The signal connector sits on top of a motor's encoder cover and must seal to it (IP65). The cover is moulded PBT-GF30 with a wall of 1.8 mm, and its top slopes 0.6° down toward the rear. It has a window of 11 x 9, centred under the connector; take that centre as the origin, with heights from the cover's surface.

Nine bought pins, 0.8 mm with barbs, are pushed in from inside on a finished harness. They form a grid of 3.0 along and 2.2 across, and rise 3.8 above a floor at height 2.15. Crimp barrels are 1.3 across. The plug is keyed, and held by two M2 screws in 3 x 3 mm brass inserts at (-7, 8.6) and (10.2, -8.2), along and across. Blind holes in the cover take the inserts' ends.

A soft cap, opening 14 x 10.2, grips the outside. The cover's flat extends 9.8 mm forward, 13 back and 11.5 to each side. Yearly need: 60,000.

The joint must seal without screws through the cover. Moulding the socket in the cover's own PBT-GF30 lets the two be welded ultrasonically. A spigot goes 1.5 mm into the window for that weld. At the window's own 11 x 9 it would only fill it, leave nothing to melt and not seal. So it is moulded 0.3 a side larger, 11.6 x 9.6, over the first 1 mm, and its last 0.5 mm is 10.8 x 8.8 to lead it in. The melt, 0.3 x 1 in section, would hold the plinth off the cover; a groove round the spigot's root, 0.6 wide and 0.5 deep, has room for all of it.

The plinth, 18.4 x 16, has its underside cut to the cover's 0.6° slope, so it lies flat while the pins stand upright. Two round ears of 2.5 radius carry the plug's screws, with the brass inserts moulded in.

The shroud is 14.4 x 10.6, 0.2 a side over the cap's opening. A rib at one end of its room keys the plug, and the pins end about 1 mm below its rim.

The floor is 1.2 thick where the barbs grip. Behind it one open room of 9 x 7 takes all nine barrels, since separate cavities are not needed at signal voltage.

The part in build123d (millimetres):

```python
"""Encoder socket. X runs along the motor to the rear; z = 0 is the foot of the shroud, 3.25 above the cover's surface."""

import math
from build123d import *

HALF = 30  # half the motor's frame, from its axis to its top
COVER_Z = 100.5
INSERT_D = 3
COVER_INSET, COVER_DRAFT = 0.35, 0.6
COVER_WALL = 1.8
GASKET_GAP = 0.8
RIM_Z = COVER_Z + GASKET_GAP
WINDOW = (11, 9)
SPIGOT = ((0.3, 1), (-0.1, 1.5))  # what melts, and the lead-in: how far outside the window's edge, and down to which depth
TRAP_W, TRAP_DEEP = 0.6, 0.5  # the groove round the spigot, for the melt
ENCODER_AT = (111.1, 0, 32.8)
ENCODER_CAP = (16.2, 12.4, 5.7, 2)
CAP_R = 2.3
CAP_WALL, CAP_GRIP = 1.1, 0.2
SHROUD_WALL, SHROUD_SHORT = 1, 1.9
SIGNAL_CONTACT = (0.8, 3.8, 1.3, 0.6)
PIN_FLOOR = 1.2
ENCODER_PINS = [(3 * j, 2.2 * i) for i in (-1, 0, 1) for j in (-1, 0, 1)]
PLINTH_L, PLINTH_SHIFT, PLINTH_TOP = 18.4, 1, 31.7
PLINTH_W = 16
PLINTH_EARS, PLINTH_EAR_R = ((-7, 8.6), (10.2, -8.2)), 2.5
HIGH = (Align.CENTER, Align.CENTER, Align.MAX)


def tan(degrees):
    return math.tan(math.radians(degrees))


def level(z, down=False):
    """The horizontal plane at z, facing up, or down."""
    return Plane(origin=(0, 0, z), x_dir=(1, 0, 0), z_dir=(0, 0, -1 if down else 1))


def at_level(places, z, down=False):
    return [Location((x, y, z), (180 * down, 0, 0)) for x, y in places]


def cover_half_at(z):
    return HALF - COVER_INSET - (z - RIM_Z) * tan(COVER_DRAFT)


def window_and(more):
    """The window's length, width and corner radius, with more on every side."""
    return (WINDOW[0] + 2 * more, WINDOW[1] + 2 * more, 1.5 + more)


def shroud(cap):
    """The wall round a connector's contacts, on z = 0, still solid inside; the cap grips it."""
    long, wide, high = cap[0] - 2 * CAP_WALL, cap[1] - 2 * CAP_WALL, cap[2] - SHROUD_SHORT
    with BuildPart() as wall:
        with BuildSketch():
            RectangleRounded(long + 2 * CAP_GRIP, wide + 2 * CAP_GRIP, CAP_R - CAP_WALL + CAP_GRIP)
        extrude(amount=high, taper=1)
        chamfer(wall.faces().sort_by(Axis.Z)[-1].edges(), 0.3)
    return wall.part


def shroud_room(cap, floor):
    long, wide = cap[0] - 2 * (CAP_WALL + SHROUD_WALL), cap[1] - 2 * (CAP_WALL + SHROUD_WALL)
    with BuildPart() as room:
        with BuildSketch(level(cap[2] - SHROUD_SHORT, down=True)) as mouth:
            Rectangle(long, wide)
            with Locations((long / 2, wide / 4)):
                Rectangle(2, 1.2, mode=Mode.SUBTRACT)
            fillet(mouth.vertices(), 0.3)
        extrude(amount=cap[2] - SHROUD_SHORT - floor, taper=1)
    return room.part


along, _, rim = ENCODER_AT
seat, floor = cover_half_at(along) - rim, PLINTH_TOP - rim
with BuildPart() as socket:
    with BuildSketch(level(floor, down=True)):
        with Locations((PLINTH_SHIFT, 0)):
            RectangleRounded(PLINTH_L, PLINTH_W, 1)
        with Locations(*[(x, -y) for x, y in PLINTH_EARS]):
            Circle(PLINTH_EAR_R)
    extrude(amount=floor - seat + 1)
    split(bisect_by=Plane(origin=(0, 0, seat), z_dir=(tan(COVER_DRAFT), 0, 1)), keep=Keep.TOP)  # it lies on the cover's draft
    with BuildSketch(level(floor)):
        RectangleRounded(ENCODER_CAP[0] + 0.2, ENCODER_CAP[1] + 2, 1.6)
    extrude(amount=-floor, taper=25)
    with BuildSketch(level(seat + TRAP_DEEP)):
        RectangleRounded(*window_and(SPIGOT[0][0] + TRAP_W))
    extrude(amount=-1, mode=Mode.SUBTRACT)
    for more, depth in SPIGOT:  # its spigot, as moulded, to be welded into the cover's window: a shear joint
        with BuildSketch(level(seat - depth)):
            RectangleRounded(*window_and(more))
        extrude(amount=depth + TRAP_DEEP + 0.1)
    with BuildSketch(level(floor - PIN_FLOOR)):
        RectangleRounded(WINDOW[0] - 2, WINDOW[1] - 2, 0.6)
    extrude(amount=-2 * COVER_WALL, mode=Mode.SUBTRACT)
    add(shroud(ENCODER_CAP))
    add(shroud_room(ENCODER_CAP, floor), mode=Mode.SUBTRACT)
    with Locations(*at_level(ENCODER_PINS, floor)):
        Cylinder(SIGNAL_CONTACT[0] / 2, PIN_FLOOR, align=HIGH, mode=Mode.SUBTRACT)
    with Locations(*[(x, y, floor) for x, y in PLINTH_EARS]):
        Cylinder(INSERT_D / 2, 1 - seat, align=HIGH, mode=Mode.SUBTRACT)

result = socket.part
```
